- Catch wheel of the holding brake in a robot's wrist joint. When power fails, a sprung pin drops beside it and stops it.
- It sits on a Ø30 shaft between a friction washer (Ø38 outside) and a wave spring (Ø37), and must slip on the shaft at 0.25 N m.
- The pin's axis is 25.5 mm from the shaft's. Its stem is Ø4 and always there; its head is Ø11 and 3 mm thick.
- Lifted, the head's underside is 3.5 mm above the washer's seat. The washer is 1 mm thick, and the head must clear the wheel by 1 mm.
- The gear behind it is 100:1, and the joint may sag by no more than 1° before it is caught.
- 3,000 rpm when free.
- Number a year: 9,000.

The lifted head leaves 3.5 − 1 − 1 = 1.5 mm for the wheel, so it is a flat 1.5 mm blank. Stamping suits that shape and 9,000 a year, and steel C45 stands the pin's blows.

Four spokes catch the pin within 90° of the shaft, which is 0.9° at the joint. They reach 23 mm from the centre: 0.5 mm clear of the stem, and 3 mm under the head's edge. The push on the pin is square to the spoke's sloped flank and passes 18.8 mm from the centre, so the clutch limits the steady force to about 0.25 / 0.0188 = 13 N.

The spokes are 3 mm wide at the tip, with flanks sloped at 27°, so the round head meets the flank and not a corner. Corners are rounded 0.6 mm at the tips and 2 mm at the roots.

The hub is Ø39, just larger than washer and spring, so both bear fully. It still leaves 0.5 mm to the dropped head. The Ø30.2 bore turns freely on the shaft, so only washer and spring set the slip.

The part in FreeCAD (millimetres):

```python
"""Small star wheel. z = 0 is its face on the friction washer, 1 mm above the washer's seat."""

import math
import FreeCAD as App
import Part
from FreeCAD import Vector


class Small:
    """The three wrists."""
    stator_r = 30  # motor 60 x 10
    bearing = (15, 21, 7)
    star_r, spoke_w = 19.5, 3


STAR_T = 1.5
STAR_SPOKES = 4
SPOKE_FLANK = 27
PIN_STEM = 4


def pin_circle(s):
    return s.stator_r - 4.5


def spoke_r(s):
    """The spokes just clear the pin's stem, and its head reaches 3 in between them."""
    return pin_circle(s) - PIN_STEM / 2 - 0.5


def upright_edges(shape):
    """The edges along z, from the axis outwards."""
    edges = [e for e in shape.Edges if e.BoundBox.ZLength > STAR_T / 2]
    return sorted(edges, key=lambda e: math.hypot(e.CenterOfMass.x, e.CenterOfMass.y))


def star_blank(s):
    """The flanks slope like a sprocket's, so that the pin's round head meets them below their corners."""
    r = spoke_r(s)
    tip = s.spoke_w / 2
    root = tip + 5 * math.tan(math.radians(SPOKE_FLANK))
    profile = Part.makePolygon([
        Vector(r - 5, -root, 0),
        Vector(r, -tip, 0),
        Vector(r, tip, 0),
        Vector(r - 5, root, 0),
        Vector(r - 5, -root, 0),
    ])
    spoke = Part.Face(profile).extrude(Vector(0, 0, STAR_T))
    spokes = [spoke.rotated(Vector(0, 0, 0), Vector(0, 0, 1), i * 360 / STAR_SPOKES) for i in range(STAR_SPOKES)]
    blank = Part.makeCylinder(s.star_r, STAR_T).multiFuse(spokes).removeSplitter()
    blank = blank.makeFillet(2, upright_edges(blank)[:2 * STAR_SPOKES])
    return blank.makeFillet(0.6, upright_edges(blank)[-2 * STAR_SPOKES:])


def star_bore(s):
    return 2 * s.bearing[0] + 0.2


s = Small

bore = Part.makeCylinder(star_bore(s) / 2, STAR_T + 2, Vector(0, 0, -1))

result = star_blank(s).cut(bore)
Part.show(result)
```
